- A thin line of light up the back of a robot column.
- The window: z = 416 to 692 above the floor, 8 mm wide, round ends of R3.5, in a formed cover 3.2 mm thick.
- Over that height the skin curves forward by about 32 mm.
- The light source is a flexible, self-adhesive LED strip, 8 mm wide and 1.6 mm thick, 2.5 W. It needs a smooth face along the whole length.
- Below, the rim of a lamp inlay ends behind the cover at z = 413.5.
- Fitted from inside the cover, which is held on a fixture.
- No load; cleaned with wet wipes from outside.
- Quantity: 300 a year.

A flexible strip can follow the column, so the guide keeps an even thickness and curves with the skin. Its back runs 5.2 mm below the outer surface at every height, and the LEDs therefore sit equally deep along the whole line.

I print it solid in translucent PETG. It is printed on its long edge, so the 276 mm curve is traced within each layer and does not break into steps.

The visible rib is 7.4 mm wide, with 0.3 mm of play in the window, and its face lies 0.8 mm below the skin. Behind the cover it widens to a flange of 18 mm, 1.8 mm thick. That gives a bonding strip about 5 mm wide on each side, and it can still flex a little to suit a formed cover.

The flange starts at z = 414.5, which leaves 1 mm to the lamp below.

CAD program (FreeCAD, mm):

```python
"""Light guide."""

import math
import FreeCAD as App
import Part
from FreeCAD import Vector

COLUMN_ROWS = [(240, -255, 59, 270, 236, 2.45, 2.8), (270, -253, 36, 236, 222, 2.45, 2.7), (330, -250, -2, 184, 196, 2.4, 2.4), (420, -243, -39, 130, 166, 2.3, 2.1),
               (510, -234, -60, 94, 145, 2.2, 2.1), (630, -220, -70, 75, 128, 2.2, 2.1), (720, -206, -64, 80, 123, 2.2, 2.1), (840, -181, -38, 109, 129, 2.3, 2.05),
               (960, -148, 17, 171, 148, 2.3, 2.1), (1050, -124, 86, 238, 167, 2.3, 2.1), (1140, -101, 180, 320, 187, 2.3, 2.1)]
COLUMN_WALL = 3.2
SHELL_DRAFT = 3  # the shells meet at a slight ridge, so that they leave their tools
LAMP_Z = (290, 412)
GUIDE_TOP = 692
GUIDE_W = 8


def smooth(rows, x):
    """The values of the rows at x, on a curve that flows through them."""
    def rate(i, c):
        a, m, b = rows[max(i - 1, 0)], rows[i], rows[min(i + 1, len(rows) - 1)]
        if a is m or b is m:
            return (b[c] - a[c]) / (b[0] - a[0])
        return ((m[c] - a[c]) / (m[0] - a[0]) * (b[0] - m[0]) + (b[c] - m[c]) / (b[0] - m[0]) * (m[0] - a[0])) / (b[0] - a[0])
    k = max(0, min(len(rows) - 2, sum(row[0] <= x for row in rows) - 1))
    h = rows[k + 1][0] - rows[k][0]
    t = (x - rows[k][0]) / h
    return [(1 + 2 * t) * (1 - t) ** 2 * rows[k][c] + t * (1 - t) ** 2 * h * rate(k, c) + t * t * (3 - 2 * t) * rows[k + 1][c] + t * t * (t - 1) * h * rate(k + 1, c)
            for c in range(1, len(rows[0]))]


def steps(first, last, count):
    return [first + (last - first) * k / count for k in range(count + 1)]


def oval(angle, fullness):
    """A point of the unit superellipse."""
    c, s = math.cos(angle), math.sin(angle)
    r = (abs(c) ** fullness + abs(s) ** fullness) ** (-1 / fullness)
    return r * c, r * s


def inset(surface, level, angle, depth, axis):
    """The point at that level which lies depth under a lofted surface, measured square to it."""
    if not depth:
        return surface(level, angle)
    source = level
    for _ in range(3):
        at = surface(source, angle)
        normal = (surface(source, angle + 1e-3) - surface(source, angle - 1e-3)).cross(surface(source + 0.5, angle) - surface(source - 0.5, angle))
        normal.normalize()
        source = level + depth * normal.dot(axis)
    point = at - normal * depth
    return point + axis * (level - point.dot(axis))


def window(z, width, radius):
    """A rounded opening in the middle of a shell, seen along X."""
    y = width / 2 - radius
    low, high = z[0] + radius, z[1] - radius
    corners = [[Vector(0, cy + radius * math.cos(a), cz + radius * math.sin(a)) for a in steps(k * math.pi / 2, (k + 1) * math.pi / 2, 2)]
               for k, (cy, cz) in enumerate([(y, high), (-y, high), (-y, low), (y, low)])]
    edges = []
    for k, corner in enumerate(corners):
        edges.append(Part.Arc(*corner).toShape())
        edges.append(Part.LineSegment(corner[2], corners[(k + 1) % 4][0]).toShape())
    return Part.Face(Part.Wire(edges))


def shell_point(side, z, angle, depth=0):
    """A point of the front (1) or rear (-1) shell; angle runs from seam to seam and a little past."""
    def surface(z, angle):
        rear, widest, front, half, behind, ahead = smooth(COLUMN_ROWS, z)
        tip, (u, v) = (front if side > 0 else rear), oval(angle, ahead if side > 0 else behind)
        lean = math.tan(math.radians(SHELL_DRAFT)) * abs(tip - widest)
        return Vector(widest + (tip - widest) * u, side * (half * max(abs(v), u < 0) - lean * u * abs(v)) * math.copysign(1, v), z)
    return inset(surface, z, angle, depth, Vector(0, 0, 1))


def guide_window(gap=0):
    return window((LAMP_Z[1] + 4 + gap, GUIDE_TOP - gap), GUIDE_W - 2 * gap, 3.5 - gap)


def skin_patch(side, z, half, depth):
    """A strip of the solid behind the middle of a shell."""
    def curve(level):
        reach = min(steps(0, 1, 50), key=lambda a: abs(abs(shell_point(side, level, a).y) - half - 8))
        points = [shell_point(side, level, a, depth) for a in steps(-reach, reach, 8)]
        spline = Part.BSplineCurve()
        spline.interpolate(Points=points, Parameters=[float(k) for k in range(9)])
        back = Vector(-side * 45, 0, 0)
        first, last = points[0], points[-1]
        return Part.Wire([spline.toShape(),
                          Part.LineSegment(last, last + back).toShape(),
                          Part.LineSegment(last + back, first + back).toShape(),
                          Part.LineSegment(first + back, first).toShape()])
    return Part.makeLoft([curve(level) for level in steps(z[0] - 10, z[1] + 10, 8)], True, False, False, 8)


GLUE_LINE = 0.1  # what is bonded to a formed cover is held on a fixture, and a thicker bead takes up the tolerance of the forming
GUIDE_Z = (LAMP_Z[1] + 4.5, GUIDE_TOP)
side = -1
opening = guide_window(0.3)
z = GUIDE_Z
width = GUIDE_W
sunk = 0.8
through = Vector(side * 300, 0, 0)

part = skin_patch(side, z, width / 2, COLUMN_WALL + 2 * GLUE_LINE)
part = part.common(window((z[0] - 2, z[1] + 2), width + 10, 5).extrude(through))
part = part.fuse(skin_patch(side, z, width / 2, sunk).common(opening.extrude(through)))
part = part.cut(skin_patch(side, (z[0] - 2, z[1] + 2), width / 2 + 2, COLUMN_WALL + 2))

result = part
Part.show(result)
```
